What the goods stand on: the top of a factory trolley, 40 a year. It carries 265 kg on a base of 800 x 600 mm, and loose boxes must not slide off.

Take the centre of its underside as datum. A welded steel frame of 40 mm square tube lies below. Two tubes run along the long direction, 250 mm either side of the centre. Four cross between them, at 130 and 384 mm either side. A push handle's two posts, 25 mm in diameter, stand on the deck 431 mm toward one short side and 260 mm either way from the middle. Under the centre hangs a towing catch on an M8 hole pattern of 140 x 70 mm, the longer side along the deck's length.

The footprint may not exceed 1,000 x 750 mm. It works indoors and gets knocked about.

I make the deck as one shallow pan of 3 mm S235, 900 x 650 mm, with its edges folded up. Inside the rim are 894 x 644 mm. With the handle's posts at one end, the 800 x 600 mm base still fits.

The frame does most of the carrying. The widest free strip between tubes is 220 mm, and the load spreads to 2,600 N / (800 x 600) = 0.0054 MPa. Even taken as a strip merely resting on the tubes, the sheet bends at about 22 MPa. Thinner sheet would carry the spread load too; 3 mm is there for knocks and for welding to tube.

The rim stands 15 mm above the surface, enough to stop a box, low enough to lift one over. It also stiffens the edge. The corners have a small relief at the bend and close above it. Four holes match the catch's, and two studs hold it. Hex bolts from above would stand 5.3 mm out of the surface, right under the load: a stiff base would rock on them, and its load would not spread as reckoned above. So two diagonally opposite holes are 8 mm, for M8 x 20 flush-head clinch studs pressed in from above, with the catch's nuts below; the other two are 9 mm and stay empty. The studs go in before the frame is welded on, and their threads are capped against the paint. Cutting and folding need no tooling, and the deck is painted with the welded frame.

The part in FreeCAD (millimetres):

```python
"""Trolley deck."""

import FreeCAD as App
import Part
from FreeCAD import Vector

TROLLEY_SIZE = (900, 650)
TROLLEY_T = 3
RIM_H = 18
CATCH_HOLES = (140, 70)
STUD_HOLE = 8  # for M8 flush-head clinch studs, pressed in from above


def grid(size, at=(0, 0)):
    """The four corners of a hole pattern."""
    return [(at[0] + i * size[0] / 2, at[1] + j * size[1] / 2) for i in (-1, 1) for j in (-1, 1)]


def block(span, length, bottom, top, r):
    """A block centred on the Z axis, its two lower edges along Y rounded with r."""
    box = Part.makeBox(span, length, top - bottom, Vector(-span / 2, -length / 2, bottom))
    edges = [e for e in box.Edges
             if abs(e.CenterOfMass.z - bottom) < 1e-6 and abs(e.CenterOfMass.y) < 1e-6]
    return box.makeFillet(r, edges)


def folded(span, length, lip, t, r=None):
    """A sheet bent up along both sides, span wide outside and running along Y; r is the inside radius."""
    r = r or t
    return block(span, length, 0, lip, r + t).cut(block(span - 2 * t, length, t, lip, r))


def holes(points, d, depth):
    """Round tools through the sheet, from its underside up."""
    return [Part.makeCylinder(d / 2, depth, Vector(x, y, 0)) for x, y in points]


def pan(size, t, lip):
    """An open pan of outer size with four turned-up lips that close the corners above a relief; its underside lies on z = 0."""
    short = 2 * t + t / 2
    parts = []
    for angle, span, long, lap in ((0, size[0], size[1], t + 0.5), (90, size[1], size[0], 0)):
        pieces = [folded(span, long - 2 * short, lip, t)]
        for x in (-span / 2, span / 2 - t):
            pieces.append(Part.makeBox(t, long - 2 * lap, lip - short, Vector(x, -long / 2 + lap, short)))
        parts += [p.rotated(Vector(0, 0, 0), Vector(0, 0, 1), angle) for p in pieces]
    return parts[0].multiFuse(parts[1:]).removeSplitter()


deck = pan(TROLLEY_SIZE, TROLLEY_T, RIM_H)
tools = holes(grid(CATCH_HOLES)[::3], 9, TROLLEY_T)
tools += holes(grid(CATCH_HOLES)[1:3], STUD_HOLE, TROLLEY_T)  # the catch hangs on these two
deck = deck.cut(tools)

result = deck
Part.show(result)
```
